Inside a tubular-key cylinder, small pins carry the key's code to the shear line. This is the pin for the shallowest cut. It slides in a 2.1 mm bore through a chromed zinc disc, whose front face lies 3.5 mm above the shear line. The key's tip rests on that face, and its notch for this pin is 0.5 mm deep and 2.38 mm across. From below, a sprung driver of 2 mm diameter presses with about 0.8 N. With the key home, the joint between pin and driver must lie on the shear line, so that the disc can turn. With the key out, the pin rises until a lip stops it, 5.8 mm above the shear line. There is no lubrication to rely on. Each lock has three of these, so we need 180,000 a year.

The length is the function: 3.5 mm of disc plus 0.5 mm of notch gives 4.0 mm, which puts the lower end on the shear line when the key is home. With the key out, the pin rises 1.8 mm and the driver follows it across the line by the same amount.

The diameter is 2.0 mm, 0.1 mm less than the bore, so 0.8 N moves it freely. I use free-cutting brass, which runs dry against chromed zinc and does not rust. At 180,000 a year it is turned from bar on an automatic lathe and needs no further work.

Both ends have a 0.2 mm chamfer. It helps the lower end across the joint if the bores are slightly out of line, and makes the pin the same either way up, so nobody has to sort it at assembly.

The model, in CadQuery:

```python
"""Key pin A, drawn at its place in the lock with the key home.

The shear line lies at Y = -16, and the pin rises from it toward -Y; its axis is at X = 29.5, Z = 12.
"""

import cadquery as cq

EDGE = 0.2
BASE_W = 34
CYLINDER_X = 29.5
SHEAR = 16
DISC_H = 3.5
STACK_R = 5
STACK_D = 2
CUTS = {"A": 0.5, "B": 1, "C": 1.5}

result = (
    cq.Workplane("XZ", origin=(CYLINDER_X, -SHEAR, BASE_W / 2 - STACK_R))
    .circle(STACK_D / 2)
    .extrude(DISC_H + CUTS["A"])
    .faces("<Y or >Y")
    .edges()
    .chamfer(EDGE)
)
```
